Beside the middle deck of a rail cart, a cover closes the top over one row of lifting cylinders and is walked on with up to 1 kN; measured across and along from the cart's centre, it runs from the middle deck's edge at 245.5 to a side cover at 476.5 and to ±500 along. It lies on a rail from 322 outward, with a 66 mm wide opening, and on walls at ±420 and ±495, finishes 3 mm above, and leaves room for a trim strip from 462 to 476 that ends at ±478. Rods of 25 mm with 24 mm washers rise at 289, ±260 and posts of 20 mm at 289, ±212 under a lifting bar that covers everything up to 331; two photocells look up at 435, ±35, and M4 threads wait at 432, ±435, at 450, ±420 and at 450, 0. 300 a year.

The height to fill is 3 mm, so the cover is a flat 3 mm S235 sheet, laser cut and painted. From 322 outward, rail and walls support it, with gaps of at most 66 mm. The 76 mm that overhang inward lie under the lifting bar, where no foot can reach.

Gaps of 0.5 mm to the neighbours let it drop in after painting. The outer edge steps back to 461.5 for the trim strip. This recess runs to ±489, 11 mm past each end of the strip.

Rods and posts pass through 30 mm holes, which leave 2.5 mm round a rod and 3 round its washers. The photocells look through 14 mm holes. Five countersunk M4 screws lie flush, so nothing catches a shoe.

Two shallow notches of 90 mm length lie in the inner edge beside the cylinders.

CAD program (CadQuery, mm):

```python
"""Side deck."""

import cadquery as cq

SIDES = (-1, 1)
CLEAR = {2: 2.4, 3: 3.4, 4: 4.5, 5: 5.5, 6: 6.6, 8: 9, 10: 11}
SINK = 2.24  # ISO 10642 head, in thread diameters
HALF_DEPTH = 500
SHEET = 3
SEAM = 0.5
ROD_D = 25
POST_X = 48
BAR_X = 289
BAR_WIDTH = 85
LIFT_Y = 260
BAR_ROD_HOLES = [(0, -LIFT_Y), (0, LIFT_Y)]
BAR_POST_HOLES = [(0, POST_X - LIFT_Y), (0, LIFT_Y - POST_X)]
SUPPORT_SEATS = BAR_ROD_HOLES + BAR_POST_HOLES
STRIP_X, STRIP_W, STRIP_HALF, STRIP_GAP = 469, 14, 478, 11  # its groove runs on past each end
COVER_X = STRIP_X + STRIP_W / 2 + SEAM
DECK_X = BAR_X - BAR_WIDTH / 2 - 1
DECK_SCREW_Y = 435
CORNER_SCREWS = [(450, y) for y in (-420, 0, 420)]
SIDE_DECK_SCREWS = [(432, s * DECK_SCREW_Y) for s in SIDES] + CORNER_SCREWS
DECK_EYES, DECK_EYE_D = [(435, -35), (435, 35)], 14
DECK_NOTCHES, DECK_NOTCH = [(DECK_X, s * 275) for s in SIDES], (24, 90)  # in the side decks, beside the lift cylinders

inner, outer = STRIP_X - STRIP_W / 2 - SEAM, COVER_X - SEAM
half = [(DECK_X + SEAM, HALF_DEPTH), (outer, HALF_DEPTH), (outer, STRIP_HALF + STRIP_GAP), (inner, STRIP_HALF + STRIP_GAP)]

notches = (
    cq.Workplane("XY")
    .pushPoints(DECK_NOTCHES)
    .rect(*DECK_NOTCH)
    .extrude(SHEET)
    .edges("|Z")
    .fillet(3)
)

deck = (
    cq.Workplane("XY")
    .polyline([(x, -y) for x, y in half] + half[::-1])
    .close()
    .extrude(SHEET)
    .edges("|Z")
    .edges("<Y or >Y")
    .edges(">X")
    .fillet(1)
    .cut(notches)
    .faces(">Z")
    .workplane(origin=(0, 0, SHEET))
    .pushPoints(DECK_EYES)
    .hole(DECK_EYE_D)
    .pushPoints([(BAR_X, y) for _, y in SUPPORT_SEATS])
    .hole(ROD_D + 5)
    .pushPoints(SIDE_DECK_SCREWS)
    .cskHole(CLEAR[4], SINK * 4, 90)
)

result = deck
```
